Sparks and spatter fly up at the gears under our plasma head's shelf. Please design the cover that keeps them out from below.

Heights count down from the shelf's underside, radii from the head's axis. Four fixed posts end at 50 with M6 threads, on a 290 circle, at 45° to the shelf's sides. A ring gear of 244 diameter reaches down to 37. Its pinion, 44 in diameter and 140 off the axis, reaches down to 39. A 135 spindle turns in the middle and passes right through. Two ribs under the shelf come in to a radius of 191. An arm sweeps round below 122.

The cover itself stands still and rides with the lift. For greasing it must lower far enough to reach the gears. 30 a year.

Everything here is round, so a spun dish suits it, and one former serves all of them. I take 2 mm 5052-H32, which spins well and adds little to the lift.

The flat floor lies against the posts and is held by screws through four 6.6 holes on the 290 circle. That leaves 11 under the pinion. The centre hole is 144, 4.5 clear of the turning spindle all round.

Spatter also comes from the side, so the edge turns up by 40 and stops about 11 short of the shelf. The rim's radius is 186. That passes the pinion's outermost point at 162 and stays 5 inside the ribs. The bend has a 20 inner radius, which is easy to spin.

CAD program (FreeCAD, mm):

```python
"""Spatter dish. It covers the gears under the shelf; z = 0 is its underside."""

import math
import FreeCAD as App
import Part
from FreeCAD import Vector

CLEAR = {4: 4.5, 5: 5.5, 6: 6.6, 8: 9, 10: 11, 12: 13.5, 16: 17.5, 20: 22}


def circle(d, count, start=0, centre=(0, 0)):
    turns = [math.radians(start + 360 * k / count) for k in range(count)]
    return [(centre[0] + d / 2 * math.cos(a), centre[1] + d / 2 * math.sin(a)) for a in turns]


DISH = (72, 170, 186, 40)
DISH_THICK = 2
PILLARS = circle(290, 4, 45)


def folded(path, thick, radius):
    """The section in XZ of a sheet that lies on a level path and bends up once, with that inner radius."""
    (x0, z0), (x1, z1), (x2, z2) = path
    turn = math.atan2(z2 - z1, x2 - x1)
    outer = radius + thick
    centre = Vector(x1 - outer * math.tan(turn / 2), 0, z1 + outer)

    def on_bend(r, angle):
        return centre + Vector(r * math.sin(angle), 0, -r * math.cos(angle))

    near = [on_bend(outer, a) for a in (0, turn / 2, turn)]
    far = [on_bend(radius, a) for a in (turn, turn / 2, 0)]
    start, end = Vector(x0, 0, z0), Vector(x2, 0, z2)
    start_top = start + Vector(0, 0, thick)
    end_top = end + Vector(-thick * math.sin(turn), 0, thick * math.cos(turn))
    edges = [
        Part.LineSegment(start, near[0]).toShape(),
        Part.Arc(*near).toShape(),
        Part.LineSegment(near[2], end).toShape(),
        Part.LineSegment(end, end_top).toShape(),
        Part.LineSegment(end_top, far[0]).toShape(),
        Part.Arc(*far).toShape(),
        Part.LineSegment(far[2], start_top).toShape(),
        Part.LineSegment(start_top, start).toShape(),
    ]
    return Part.Face(Part.Wire(edges))


hole, flat, rim, rise = DISH
section = folded([(hole, 0), (flat, 0), (rim, rise)], DISH_THICK, 20)
dish = section.revolve(Vector(0, 0, 0), Vector(0, 0, 1), 360)
holes = [Part.makeCylinder(CLEAR[6] / 2, DISH_THICK, Vector(x, y, 0)) for x, y in PILLARS]

result = dish.cut(holes)
Part.show(result)
```
